The turret turns ±170° on a robot's base and carries the shoulder. Datum: turning axis at table height; x rearward, y to the far side, z up. Below, at z 204, sits a reducer: body Ø115, twelve M5 on Ø132. The shoulder axis runs along y at x −40, z 330. Its reducer (Ø112, twelve M5 on Ø101, oil-filled) seats from the far side at y 29. Its motor (pilot Ø50, four M5 on Ø70, 84 mm across) enters from the near side and seats at y 21. A 100 mm bore bearing and a seal ring fill y −58 to −73.

The arm's R67 cheeks turn outside y ±60, from −65° to +145° (0° is upright, plus is forward). Their two Ø20 buffers, 80 mm from the shoulder axis, 15° behind and 5° ahead of the arm's line, at y 48 to 60, push with 5.7 kN. The base's buffer, 19 wide at x 91.5, z 203 to 220, takes 1.9 kN. Wiring rises through the middle and needs access from the rear, under a gasketed cover with four M4 screws. Coolant spray; 3,000 a year.

The turret is a hollow shell with machined seats on four sides, so I cast it in A356 in a metal die round a sand core, heat treat it to T6 and mill it. Walls are about 6 mm. The bottom ring is 12 mm thick, to give the M5 threads their length.

A wall of 8 mm parts the shoulder reducer from its motor, and both are screwed to it. Two 4 mm oil ways with M6 plugs run inside that wall. The near trunnion is bored to 92 mm, which lets the 84 mm motor through. The sides are flat at y ±58, 2 mm clear of the cheeks, and a sloping ledge passes below them.

A lug 11 mm wide at the front meets the base's buffer: (5.5 + 9.5) / 91.5 is 9.4°, which leaves 170.6° each way. Two cast pads meet the arm's buffers 0.6° past its range. A 48 × 58 mm window at the rear gives access to the wiring.

The part in CadQuery (millimetres):

```python
"""Turret."""

import math
import cadquery as cq

MIDDLE = ((0, 0),)


def ring(circle, count, first=0):
    """Points evenly spaced on a bolt circle."""
    return [polar(circle / 2, first + 360 * k / count) for k in range(count)]


def polar(radius, angle):
    return radius * math.cos(math.radians(angle)), radius * math.sin(math.radians(angle))


def facing(normal, origin=(0, 0, 0)):
    return cq.Plane(origin, (0, 1, 0) if normal[0] else (1, 0, 0), normal)


def leaning(origin, angle):
    """A face that looks to the rear and up by the angle."""
    return facing((math.cos(math.radians(angle)), 0, math.sin(math.radians(angle))), origin)


DOWN = facing((0, 0, -1))
NEAR = facing((0, -1, 0))
SHOULDER_AHEAD, SHOULDER_HEIGHT = 40, 330
J2_RANGE = (-65, 145)
J2_AT = (-SHOULDER_AHEAD, 0, SHOULDER_HEIGHT)
WALL = 5.5
DRAFT = 1.5
STOCK = 1.5
LEAD = 0.5
TRUNNION_SLIP = 0.02
PITCH = {3: 0.5, 4: 0.7, 5: 0.8, 6: 1, 8: 1.25, 10: 1.5}
MARK = (9, 2)  # zero marks
OIL_PLUG, OIL_WAY = 6, 4
STOP_BEYOND = 0.6
MOTOR_60_PILOT, MOTOR_60_CIRCLE = 50, 70
J2_UNIT_OD, J2_UNIT_CIRCLE, J2_UNIT_COUNT = 112, 101, 12
J1_UNIT_CIRCLE, J1_UNIT_BODY, J1_UNIT_OUT_Z = 132, 115, 25
WAIST = 83
DECK_TOP = 179
TURRET_FOOT = DECK_TOP + J1_UNIT_OUT_Z
TURRET_FLOOR = TURRET_FOOT + 12
RING_TOP, LEDGE, DOME, DOME_TURN = 250, 254, 150, 48
HEAD_RADIUS, HALF = 68, 58  # HALF: half the width across the flat sides
LUG_REACH, LUG_TOP, LUG_HALF = 101, 229, 5.5
SIDE_PAD, SIDE_PAD_HEIGHT, SIDE_PAD_FACE = (42, 22), 235, 85
TRUNNION_END, TRUNNION_BORE = 73, 92
J2_FAR, J2_NEAR = facing((0, 1, 0), J2_AT), facing((0, -1, 0), J2_AT)
J2_SEAT, J2_MOTOR_SEAT, J2_MOTOR_TURN = 29, 21, -30
J2_BEARING = 100
J2_STOP_RADIUS, J2_STOP_ANGLES, J2_BUFFER = 80, (15, -5), 20  # on the lower arm
TURRET_LID = leaning((58, 0, 311), 26)
TURRET_LID_SPOTS = [(-15, 37), (15, 37), (-19, -36), (19, -36)]
TURRET_WINDOW = (48, 58)


def put(face, tool, spots=MIDDLE):
    """Copies of a tool, set on a face at the spots."""
    return cq.Workplane(face).pushPoints(spots).eachpoint(lambda spot: tool.val().moved(spot), True)


def above(face, height):
    """All that lies beyond a height over a face."""
    return cq.Workplane(face).workplane(offset=height).box(500, 500, 500, centered=(True, True, False))


def pad(x0, x1, y0, y1, radius, start, end, upper=None, edge=0, draft=DRAFT):
    """A rounded rectangle raised from one height to another, with draft and a rounded far edge."""
    upper = upper or radius
    raised = (
        cq.Workplane("XY", origin=(0, 0, start))
        .moveTo(x0 + radius, y0)
        .lineTo(x1 - radius, y0)
        .tangentArcPoint((x1, y0 + radius), relative=False)
        .lineTo(x1, y1 - upper)
        .tangentArcPoint((x1 - upper, y1), relative=False)
        .lineTo(x0 + upper, y1)
        .tangentArcPoint((x0, y1 - upper), relative=False)
        .lineTo(x0, y0 + radius)
        .tangentArcPoint((x0 + radius, y0), relative=False)
        .close()
        .extrude(end - start, taper=draft)
    )
    return raised.faces(">Z").edges().fillet(edge) if edge else raised


def window(size, radius, start, end, at=(0, 0), edge=0, draft=DRAFT):
    """A pad given by its size and middle."""
    return pad(at[0] - size[0] / 2, at[0] + size[0] / 2, at[1] - size[1] / 2, at[1] + size[1] / 2, radius, start, end, edge=edge, draft=draft)


def spun(*points):
    """A body of revolution about z through (radius, z)."""
    outline = [point for point, last in zip(points, points[-1:] + points[:-1]) if point != last]
    return cq.Workplane("XZ").polyline(outline).close().revolve(360, (0, 0, 0), (0, 1, 0))


def boss(d, start, end):
    """A round boss with draft, or a cast pocket when subtracted."""
    tip = d / 2 - abs(end - start) * math.tan(math.radians(DRAFT))
    return spun((0, start), (d / 2, start), (tip, end), (0, end))


def flat(face, size, radius, top, floor, spots=MIDDLE):
    """The cutter of a machined face with rounded corners."""
    radius = min(radius, min(size) / 2 - 0.01)
    return put(face, window(size, radius, floor, top + 0.01, draft=0), spots)


def tapped(face, d, top, floor, spots=MIDDLE, through=False):
    """The cutter of tapped holes; a blind one has a runout below the thread."""
    pitch, r = PITCH[d], d / 2
    if through:
        return put(face, spun((0, top), (r, top), (r, floor), (0, floor)), spots)
    end = floor - 2 * pitch
    return put(face, spun((0, top), (r, top), (r, floor), (r - pitch / 2, floor), (r - pitch / 2, end), (0, end)), spots)


def bore(face, d, top, floor, lead=0, island=0):
    """The cutter of a bore, or of the room round an island."""
    if island:
        r = island / 2
        return put(face, spun((r - lead, top), (d / 2, top), (d / 2, floor), (r, floor), (r, top - lead)))
    r = d / 2
    return put(face, spun((0, top), (r + lead, top), (r, top - lead), (r, floor), (0, floor)))


def zero_mark(face, top, depth, radius, angle):
    """A notch in a rim, from the radius outward. A joint is at zero when one blade drops into both its notches."""
    return flat(face, MARK[::-1] if angle % 180 else MARK, MARK[1] / 2, top, top - depth, [polar(radius + MARK[0] / 2, angle)])


def oil_ports(origin, angles, skin, room):
    """The plugs' threads and the ways that lead from them to a gear's oil room, square to the joint's axis."""
    threads = [tapped(leaning(origin, angle), OIL_PLUG, skin + 1, skin - OIL_PLUG - 2) for angle in angles]
    ways = [bore(leaning(origin, angle), OIL_WAY, skin + 1, room - 1) for angle in angles]
    return threads + ways


TURRET_SOLE = flat(DOWN, (270, 200), 40, 3 - TURRET_FOOT, -TURRET_FOOT, [(-10, 0)])
J1_BORE = bore(DOWN, J1_UNIT_BODY, -TURRET_FOOT, -TURRET_FOOT - 13, lead=LEAD)
J1_THREADS = tapped(DOWN, 5, -TURRET_FOOT, -TURRET_FLOOR, ring(J1_UNIT_CIRCLE, 12), True)
TURRET_FAR_FACE = bore(J2_FAR, 134, HALF + STOCK, HALF)
J2_POCKET = bore(J2_FAR, J2_UNIT_OD, HALF, J2_SEAT, lead=LEAD)
J2_MOTOR_PILOT = bore(J2_FAR, MOTOR_60_PILOT, J2_SEAT, J2_MOTOR_SEAT - 2)
J2_THREADS = tapped(J2_FAR, 5, J2_SEAT, J2_MOTOR_SEAT - STOCK, ring(J2_UNIT_CIRCLE, J2_UNIT_COUNT), True)
J2_MOTOR_THREADS = tapped(J2_FAR, 5, J2_SEAT, J2_MOTOR_SEAT - STOCK, ring(MOTOR_60_CIRCLE, 4, 45 + J2_MOTOR_TURN), True)
J2_TRUNNION_TIP = bore(J2_NEAR, 112, TRUNNION_END + STOCK, TRUNNION_END)
J2_TRUNNION = bore(J2_NEAR, 138, TRUNNION_END, HALF, lead=LEAD, island=J2_BEARING - TRUNNION_SLIP)
J2_TRUNNION_BORE = bore(J2_NEAR, TRUNNION_BORE, TRUNNION_END, HALF - 8, lead=1)
J2_MOTOR_FACE = bore(J2_NEAR, 82, STOCK - J2_MOTOR_SEAT, -J2_MOTOR_SEAT)
SIDE_PAD_THREADS = [tapped(facing((0, side, 0), (0, 0, SIDE_PAD_HEIGHT)), 5, SIDE_PAD_FACE, SIDE_PAD_FACE - 8, [(-12.5, 0), (12.5, 0)]) for side in (-1, 1)]
TURRET_LID_SEAT = flat(TURRET_LID, (100, 136), 20, STOCK, 0)
TURRET_LID_THREADS = tapped(TURRET_LID, 4, 0, -8, TURRET_LID_SPOTS)
TURRET_J1_MARK, TURRET_J2_MARK = zero_mark(DOWN, -TURRET_FOOT, 5, WAIST - 1.5, 270), zero_mark(J2_FAR, HALF, 5, 63.5, 180)
J2_PORTS = oil_ports((-SHOULDER_AHEAD, (J2_SEAT + J2_MOTOR_SEAT) / 2, SHOULDER_HEIGHT), (105, 225), HEAD_RADIUS - 1, MOTOR_60_PILOT / 2)


def turret_body(inset, low):
    """The ring and its dome, flattened on both sides above a sloping ledge."""
    crown = DOME - (DOME - WAIST) / math.cos(math.radians(DOME_TURN))
    crown_at = RING_TOP + (DOME - WAIST) * math.tan(math.radians(DOME_TURN))
    flank = [(WAIST - DOME + x, RING_TOP + z) for x, z in (polar(DOME - inset, a) for a in (0, DOME_TURN / 2, DOME_TURN))]
    x, z = polar(crown - inset, 70)
    body = (
        cq.Workplane("XZ")
        .moveTo(0, low)
        .lineTo(WAIST - inset, low)
        .lineTo(*flank[0])
        .threePointArc(flank[1], flank[2])
        .threePointArc((x, crown_at + z), (0, crown_at + crown - inset))
        .close()
        .revolve(360, (0, 0, 0), (0, 1, 0))
        .rotate((0, 0, 0), (0, 0, 1), 180)
    )
    side = (
        cq.Workplane("YZ", origin=(-100, 0, 0))
        .polyline([(HALF - 1 - inset, LEDGE - inset + 2), (100, RING_TOP - inset - 9), (100, 420), (HALF - 1 - inset, 420)])
        .close()
        .extrude(200)
        .edges("|X").edges("<Y").edges("<Z")
        .fillet(4 + inset)
    )
    return body.cut(side).cut(side.mirror("XZ"))


def shoulder_corner(edge):
    """Whether an edge is an inside corner between the shoulder and the dome."""
    if edge.geomType() in ("LINE", "CIRCLE"):
        return False
    middle = edge.positionAt(0.5)
    return abs(middle.y) < HALF - 1.01 and math.hypot(middle.x - J2_AT[0], middle.z - J2_AT[2]) < HEAD_RADIUS + 1


def turret_skin():
    edge, face = HEAD_RADIUS - 2, HALF + STOCK
    shoulder = (
        cq.Workplane("XZ")
        .moveTo(0, -face)
        .lineTo(edge - 3, -face)
        .lineTo(edge, 4 - face)
        .threePointArc((HEAD_RADIUS, 0), (edge, face - 4))
        .lineTo(edge - 3, face)
        .lineTo(0, face)
        .close()
        .revolve(360, (0, 0, 0), (0, 1, 0))
        .rotate((0, 0, 0), (0, 0, 1), -60)
    )
    skin = turret_body(0, TURRET_FOOT - STOCK).cut(above(TURRET_LID, STOCK)).union(put(J2_NEAR, shoulder))
    skin = skin.edges().filter(shoulder_corner).fillet(5)
    skin = skin.union(put(J2_NEAR, boss(J2_BEARING + 4, HALF, TRUNNION_END + STOCK)))
    pocket = boss(J2_UNIT_OD - 2 * STOCK, face + 1, J2_SEAT + STOCK).edges("%CIRCLE").edges("<Z").fillet(2)
    skin = skin.cut(put(J2_FAR, pocket))

    lug = put(NEAR, pad(-LUG_REACH, -75, TURRET_FOOT - 1, LUG_TOP, 3, 0, LUG_HALF, upper=12, edge=2))  # stop lug
    side_pad = put(NEAR, window(SIDE_PAD, 10, 77, SIDE_PAD_FACE, at=(0, SIDE_PAD_HEIGHT), edge=1))
    for raised in (lug, side_pad):
        skin = skin.union(raised).union(raised.mirror("XZ"))

    grow = 0.6
    for side, end, angle in zip((-1, 1), J2_RANGE, J2_STOP_ANGLES):  # pads that the J2 buffers meet
        y0, y1 = sorted(-side * (J2_BUFFER / 2 + back) for back in (0, 22))
        stop = pad(HEAD_RADIUS - 8 - grow, J2_STOP_RADIUS + 6 + grow, y0 - grow, y1 + grow, 3 + grow, 25, HALF - 0.5, edge=1)
        stop = stop.rotate((0, 0, 0), (0, 0, 1), angle - 90 - end - side * STOP_BEYOND)
        skin = skin.union(put(J2_FAR, stop))
    return skin


def turret_core():
    wall_face = J2_MOTOR_SEAT - STOCK
    core = turret_body(WALL + 0.5, TURRET_FLOOR)
    core = core.intersect(cq.Workplane("XY").box(500, 2 * 71, 1000))
    core = core.cut(above(TURRET_LID, -8))
    core = core.cut(put(TURRET_LID, boss(12, 0, -13), TURRET_LID_SPOTS))
    core = core.union(put(J2_FAR, spun((0, WALL + 1 - HALF), (HEAD_RADIUS - 7, WALL + 1 - HALF), (HEAD_RADIUS - 7, wall_face + 5), (0, wall_face + 5))))
    core = core.cut(put(J2_FAR, spun((0, wall_face), (HEAD_RADIUS - 6, wall_face), (HEAD_RADIUS - 6, HALF), (0, HALF))))
    core = core.union(put(DOWN, boss(J1_UNIT_BODY - 2 * STOCK, -TURRET_FOOT - 14, 25 - TURRET_FOOT)))
    core = core.union(put(J2_NEAR, boss(TRUNNION_BORE - 2, HALF - 12, TRUNNION_END + 22)))
    core = core.union(put(J2_FAR, boss(MOTOR_60_PILOT - 2 * STOCK, wall_face - 2, J2_SEAT + 20)))
    return core.union(put(TURRET_LID, window(TURRET_WINDOW, 14, -16, 20, draft=0)))


turret = turret_skin().cut(turret_core())
for cutter in (
    TURRET_SOLE, J1_BORE, J1_THREADS, *SIDE_PAD_THREADS, TURRET_LID_SEAT, TURRET_LID_THREADS,
    TURRET_FAR_FACE, J2_POCKET, J2_MOTOR_PILOT, J2_THREADS, J2_MOTOR_THREADS,
    J2_TRUNNION_TIP, J2_TRUNNION, J2_TRUNNION_BORE, J2_MOTOR_FACE,
    TURRET_J1_MARK, TURRET_J2_MARK, *J2_PORTS,
):
    turret = turret.cut(cutter)

result = turret
```
